A hollow shaft for a robot joint's motor, which turns at up to 3,000 rpm and drives a strain wave gear. A 12 mm tube stands still or turns slowly inside it, and must stay 1 mm clear.

Positions in mm from the front end:

- 0 to 5.5: wave generator, bore 19 with two flats 17.66 apart, bonded.
- 6.3 to 10.3: lip seal for a 20 mm shaft.
- 12.5 to 19.5 and 43.3 to 50.3: ball bearings 6804, bore 20.
- 20.5 to 33.5: magnet ring, bore 38, bonded, put on from the front.
- 34.7 to 42.2: slip clutch, put on from the rear and pressed together by 90 N. It ends in a circlip for a 23 mm shaft. Its two washers, with flats 21.6 apart, must turn with the shaft.
- 52.1 to 55.3: encoder ring, bore 19, pressed on.
- Inside the rear end: a seal, 16 outside and 3 wide, round the tube.

Torque is 0.94 N m at most. 6,000 a year.

Torque hardly matters: at the front flats, the thinnest driven section, 0.94 N m gives under 2 MPa. Running true does matter, so this is a steel shaft with ground seats. 42CrMo4 bar, already quenched and tempered, is turned and milled, induction hardened where the lip seal runs, then ground at the journals and the encoder's seat. At 3,000 rpm the lip rubs at 3.1 m/s and would wear a groove in the bar's some 30 HRC; its track needs at least 45 HRC. Hardening that band alone keeps distortion small, and the grinding takes it out.

The 14 mm bore gives the tube its 1 mm. At the rear it opens to 16 mm for the seal, and leaves a 1.5 mm wall under the encoder ring.

Diameters step up from both ends to a 40 mm collar, 1.2 mm thick, so every piece slides on from its own side. The collar stops the magnet ring on one face and carries the clutch's spring on the other.

Two flats 17.6 mm apart drive the wave generator, and two 21.4 mm apart the washers. A groove 0.5 mm deep takes the circlip. The journals are 20.01 mm, so the bearings sit tight.

The model, in build123d:

```python
"""Large motor shaft. Its front end lies at z = 22, and z runs to the rear."""

from dataclasses import dataclass
from build123d import *

SHOULDER_OFFSET = 120
SUNK_HEAD = {2.5: 5.6, 3: 6.72}
GAP = 0.5
SOCKET = 8
SOCKET_WALL = 3.5
SPIGOT_PLAY = 0.02
SINK = 0.05
LEAD_IN = 0.3
O_RING = 1
WEB = 3.5
SEAL_H = 3
SEAL_WALL = 3
TRACK_WALL = 2.5
PRESS, TUBE_FLARE, ENCODER_RING, ENCODER_LIP = 0.02, 3, 3, 0.6
SPLINE = 6
DRIVE_FLAT = 0.7
END_TURN = 4
BOND = 0.03
WAVE_WASHER, BEARING_LIP = 2, 0.8  # working height before the front bearing; the end plate's lip behind the rear one
STAR = 1.5
CLUTCH_SPRING = 2.3
SHIM = 0.5
WASHER = 0.5
WASHER_FLAT = 0.8
LINING = 0.5
CIRCLIP = 1.2
STANDOFF = 6
PCB = 1.6
CAP_WALL = 2
CAP_RECESS = 5.5


@dataclass(frozen=True)
class Shaft:
    """A motor shaft's standard: what sits on it, and the brake and encoders round it. All."""
    name: str
    bearing: str
    journal: float
    bearing_d: float
    bearing_w: float
    ring_d: float  # the bearing's inner ring
    preload: float  # N, more than the wave generator's forward thrust; its rearward thrust goes straight into the end plate
    wave: tuple  # the wave washer's strip, thickness and width, and its free height
    seal_w: float
    tube_d: float
    magnet_d: float
    pin_r: float
    star_root: float  # radius of the clutch's faces
    star_arm: float  # at its root

    nose = property(lambda s: s.journal - 1)
    bore = property(lambda s: s.tube_d + 2)
    collar = property(lambda s: s.journal + 3)
    tube_seal_d = property(lambda s: s.tube_d + 4)
    clutch_flat = property(lambda s: s.collar / 2 - WASHER_FLAT)
    seat_r = property(lambda s: s.bearing_d / 2 + 0.008)  # H7: both outer rings slide in, and the wave washer holds the spindle to the end plate's lip
    flat = property(lambda s: s.nose / 2 - DRIVE_FLAT)
    seal_d = property(lambda s: s.journal + 6)
    star_r = property(lambda s: s.pin_r + 1)


@dataclass(frozen=True)
class Board:
    """A drive board's outline, posts and plugs (radius of each plug's mouth). All."""
    name: str
    r: float
    post_r: float
    notch_r: float  # where the cap's posts pass
    mouth_r: float
    contacts: int  # and leads, for each of the motor's phases

    lead_notch = property(lambda b: 4 + 3 * b.contacts)


HEAVY = Shaft("Heavy", "6804", 20, 32, 7, 23.8, 100, (0.5, 3.2, 3.1), 4, 12, 32, 29, 15.5, 7)
ARM_BOARD = Board("Arm", 34, 25, 32.6, 26.5, 2)


@dataclass(frozen=True)
class Joint:
    """One size of joint module."""
    name: str
    barrel: float  # radius
    out: float  # front face to the side port's axis
    side: float  # axis to the side port's face
    band: float
    rim_rise: float
    rim_slope: float
    cap_edge: float
    post: float
    seam_screw: tuple  # count, thread, length
    spigot_wall: float
    gear_size: int
    gear_r: float
    gear_screws: int
    cup_r: float
    seat: float
    rollers: float
    race_r: float
    hub_r: float
    flange_screw: tuple  # count, thread, length, radius
    stator_r: float
    bore_r: float
    rotor_r: float
    stack: float
    shoulder: float  # where the end plate sits
    clutch: tuple  # its spring's force in N, and the thickness of its strip
    shaft: Shaft
    board: Board
    torque: tuple  # lasting, peak
    speed: float
    dish: float = 0  # the output flange's web stands so far forward, for a longer cup
    lift: float = 0  # the drive board stands so much higher

    neck = property(lambda j: j.barrel - 1)
    socket_r = property(lambda j: j.neck - SOCKET_WALL)
    o_ring_bore = property(lambda j: 2 * (j.socket_r - O_RING))
    spigot_r = property(lambda j: j.socket_r - SPIGOT_PLAY)
    spigot_bore = property(lambda j: j.socket_r - j.spigot_wall)
    sink_d = property(lambda j: SUNK_HEAD[j.seam_screw[1]] + 2 * SINK)
    seam_depth = property(lambda j: j.band - j.sink_d / 2 - 0.42)
    seam_tap = property(lambda j: j.spigot_wall + 1.5)
    mouth_r = property(lambda j: j.barrel - 2.5)
    room_r = property(lambda j: j.barrel - 2.9)
    gear_bolt_r = property(lambda j: j.gear_r - (4 if j.gear_r > 30 else 3))
    gear_head = property(lambda j: j.seat - 14.5)
    track_r = property(lambda j: j.mouth_r - SEAL_WALL)
    dish_r = property(lambda j: j.spigot_bore - 4.5 if j.dish else j.track_r - TRACK_WALL)
    race_z = property(lambda j: WEB - j.dish)
    race_end = property(lambda j: j.race_z + j.rollers)
    tube_z = property(lambda j: TUBE_FLARE + 1 - j.dish)
    bearing_floor = property(lambda j: j.seat + j.shaft.seal_w + 0.5)
    front_bearing = property(lambda j: j.bearing_floor + WAVE_WASHER)
    hub_end = property(lambda j: j.front_bearing + j.shaft.bearing_w)
    rotor_z = property(lambda j: j.hub_end + 1)
    stator_z = property(lambda j: j.rotor_z - END_TURN)
    motor_end = property(lambda j: j.rotor_z + j.stack + END_TURN)
    star_z = property(lambda j: j.motor_end + 1)
    washer_z = property(lambda j: j.star_z - LINING - WASHER)
    shim_z = property(lambda j: j.washer_z - CLUTCH_SPRING - SHIM)
    clip_z = property(lambda j: j.star_z + STAR + LINING + WASHER)
    rear_bearing = property(lambda j: j.clip_z + CIRCLIP + 1.1)
    guard_z = property(lambda j: j.star_z - 0.4)
    plate_z = property(lambda j: j.star_z + STAR + 0.7)
    ledge = property(lambda j: j.shoulder + 3.5)
    deck = property(lambda j: j.rear_bearing + j.shaft.bearing_w + BEARING_LIP)
    shaft_end = property(lambda j: j.deck + 4.2)
    board_z = property(lambda j: j.deck + 2 * STANDOFF + PCB + j.lift)
    tube_end = property(lambda j: j.deck + STANDOFF + PCB + 1.8 + ENCODER_RING - ENCODER_LIP)
    window_z = property(lambda j: j.ledge + 4)
    top = property(lambda j: j.ledge + j.post + CAP_WALL + CAP_RECESS)
    post_r = property(lambda j: j.barrel - 5.4)
    lead_r = property(lambda j: j.stator_r - 1.4)
    lead_floor = property(lambda j: j.lead_r - 0.8)


LARGE = Joint("Large", 45, 60, SHOULDER_OFFSET - 60 - GAP, 8, 25, 22, 8, 38, (8, 3, 8), 5,
              20, 35, 12, 25.4, 28, 12, 23, 9, (12, 4, 20, 16), 37.5, 24.5, 19, 13, 64.5, (90, 0.35), HEAVY, ARM_BOARD, (45, 56), 180, dish=GAP + SOCKET)
BASE = (Align.CENTER, Align.CENTER, Align.MIN)
HANG = (Align.CENTER, Align.CENTER, Align.MAX)


def section(points):
    """Half section for a revolve about z, from corners (radius, z) or (radius, z, fillet)."""
    with BuildSketch(Plane.XZ) as half:
        with BuildLine():
            Polyline(*[p[:2] for p in points], close=True)
        make_face()
        for r, z, radius in (p for p in points if len(p) == 3):
            fillet(half.vertices().sort_by_distance((r, z, 0))[0], radius)
    return half.sketch


def ring(r0, r1, z0, z1):
    return [(r0, z0), (r1, z0), (r1, z1), (r0, z1)]


def circlip_groove(j):
    """DIN 471; the clutch's spring holds the clip against the rear flank."""
    return ring(j.shaft.collar / 2 - 0.5, j.shaft.collar / 2, j.clip_z - 0.1, j.clip_z + CIRCLIP)


def shaft_front(j, stock=0.0):
    """Wave generator's seat, seal and bearing journal (k5), rotor's seat and its collar."""
    s, start, stop = j.shaft, j.seat - SPLINE, j.rotor_z + j.stack
    nose, journal, rotor = s.nose / 2 - 0.012, s.journal / 2 + 0.005 + stock, j.rotor_r - BOND
    return [(nose - LEAD_IN, start), (nose, start + LEAD_IN), (nose, j.seat - 0.5), (journal, j.seat), (journal, j.hub_end),
            (s.collar / 2 - 0.1, j.hub_end), (s.collar / 2 - 0.1, j.rotor_z), (rotor - LEAD_IN, j.rotor_z), (rotor, j.rotor_z + LEAD_IN), (rotor, stop), (j.rotor_r + 1, stop)]


def shaft_rear(j, stock=0.0):
    """From the rear: encoder ring's seat and shoulder, bearing journal (k5), the clutch's seat and its spring's shoulder."""
    s, stop = j.shaft, j.shaft_end - ENCODER_RING - 0.2
    nose, journal, collar = (s.nose + PRESS) / 2 + stock, s.journal / 2 + 0.005 + stock, s.collar / 2 - 0.02
    return [(nose - LEAD_IN, j.shaft_end), (nose, j.shaft_end - LEAD_IN), (nose, stop), (journal - 0.15, stop), (journal, stop - 0.5),
            (journal, j.rear_bearing), (collar - LEAD_IN, j.rear_bearing), (collar, j.rear_bearing - LEAD_IN), (collar, j.shim_z), (j.rotor_r + 1, j.shim_z)]


def shaft_bore(j):
    """From the rear: the seat of the wire tube's seal."""
    r, floor = j.shaft.tube_seal_d / 2, j.shaft_end - SEAL_H - LEAD_IN
    return [(r + 0.2, j.shaft_end), (r, j.shaft_end - LEAD_IN), (r, floor), (j.shaft.bore / 2, floor)]


j = LARGE

s = j.shaft
with BuildPart() as shaft:
    revolve(section([(s.bore / 2, j.seat - SPLINE), *shaft_front(j), *shaft_rear(j)[::-1], *shaft_bore(j)]), Axis.Z)
    revolve(section(circlip_groove(j)), Axis.Z, mode=Mode.SUBTRACT)
    with Locations((0, 0, j.seat - 0.5)), PolarLocations(s.flat + 1, 2):  # two flats drive the wave generator
        Box(2, s.nose, SPLINE, align=HANG, mode=Mode.SUBTRACT)
    with Locations((0, 0, j.washer_z - WASHER)), PolarLocations(s.clutch_flat + 1, 2):  # and two the friction washers
        Box(2, s.collar, j.rear_bearing - j.washer_z + WASHER, align=BASE, mode=Mode.SUBTRACT)

result = shaft.part
```
